Four rollers carry a router's carriage along its beam, each on one overhung axle. We need 400 axles a year.

Datum: the rear face of the carriage plate.

- The plate is 15 mm thick with 10.2 mm holes. Two of the four are slots 12.2 mm long, for adjustment. In front of the plate 16 mm is free.
- The roller is 26 mm wide, with its middle 19.5 mm behind the plate. It holds two 10 × 30 × 9 mm angular contact bearings, flush with its ends, and a spacer. Their inner rings measure 18 mm outside and must be clamped together endways.
- The guide's centre is 26 mm from the axle's axis, level with the roller's middle.

At rated thrust the guide pushes with 1.1 kN along the axle and 2.2 kN across it, both bending it the same way. A jam may briefly reach 1.8 times that.

Bending decides the material. At the journal's root the moment is 2.2 kN × 13 mm + 1.1 kN × 26 mm = 57 N m, which puts about 580 MPa on a bare 10 mm journal. At the plate it is 2.2 kN × 19.5 mm + 1.1 kN × 26 mm = 72 N m, or about 730 MPa on a bare 10 mm stud. Mild steel would yield; 42CrMo4, bought heat-treated at about 750 MPa yield, holds, but the stud relies on a tight nut, which presses the collar to the plate and so relieves it. It is turned from bar and blackened.

A jam would pass 1,000 MPa on the bare journal and 1,300 MPa on the bare stud. The clamped rings and spacer share the first load, and the clamped collar the second, but this must be tested.

At sharp corners, repeated thrust could start cracks, so both roots have a 0.4 mm radius. The bearing's 0.6 mm chamfer clears the journal's. The stud's would hold the collar off the plate at a sharp-edged hole, so the plate's designer is asked for a 0.5 mm chamfer on the rear edge of all four holes, slots included. Even so rounded, a bare root would see about twice the stress worked out above, too much for repeated thrust. The clamped parts must relieve it here too, so the test must also repeat the rated thrust many times, with nut and screw tightened as in use.

An 18 mm collar, 6.5 mm long, sets the roller's distance and spreads the moment on the plate. Its last millimetre is only 14 mm across, so it touches the inner ring alone. The 10 mm stud is 24 mm long, for the plate and an M10 nut.

The journal is 9.99 mm, to slide into the bearings. It ends 0.3 mm short of the roller's face, so a flanged M6 screw in its end, 13.6 mm across, clamps the rings and not the axle. An ordinary M6 cap head is no wider than the bearing's bore.

CAD program (CadQuery, mm):

```python
"""X axle."""

import cadquery as cq

BORE = 10  # of the bearing
WIDTH = 26  # of the roller
COLLAR = (18, 6.5)
NOSE = 14
SCREW = 6
AXLE_STUD = 24
AXLE_PLAY = 0.01
AXLE_SHORT = 0.3
AXLE_ROOT_R = 0.4  # at the roots of stud and journal; the plate's holes need a 0.5 chamfer to clear it
PITCH = {3: 0.5, 4: 0.7, 5: 0.8, 6: 1, 8: 1.25, 10: 1.5, 12: 1.75}


def core(m):
    return round(m - PITCH[m] + 0.01, 1)


def tap(places, m, depth):
    """Blind threads, drilled three pitches deeper."""
    return places.cboreHole(core(m), m, depth, depth + 3 * PITCH[m])


r, (collar, length), tip = BORE / 2, COLLAR, COLLAR[1] + WIDTH - AXLE_SHORT
journal = r - AXLE_PLAY / 2

pin = (
    cq.Workplane("XZ")
    .moveTo(0, -AXLE_STUD)
    .lineTo(r - 0.8, -AXLE_STUD)
    .lineTo(r, 0.8 - AXLE_STUD)
    .lineTo(r, -AXLE_ROOT_R)
    .tangentArcPoint((r + AXLE_ROOT_R, 0), relative=False)
    .lineTo(collar / 2, 0)
    .lineTo(collar / 2, length - 1)
    .lineTo(NOSE / 2, length - 1)
    .lineTo(NOSE / 2, length)
    .lineTo(journal + AXLE_ROOT_R, length)
    .tangentArcPoint((journal, length + AXLE_ROOT_R), relative=False)
    .lineTo(journal, tip - 0.4)
    .lineTo(journal - 0.4, tip)
    .lineTo(0, tip)
    .close()
    .revolve(360, (0, 0, 0), (0, 1, 0))
)
pin = tap(pin.faces(">Z").workplane(origin=(0, 0, tip)), SCREW, 2 * SCREW + 1.5)

result = pin
```
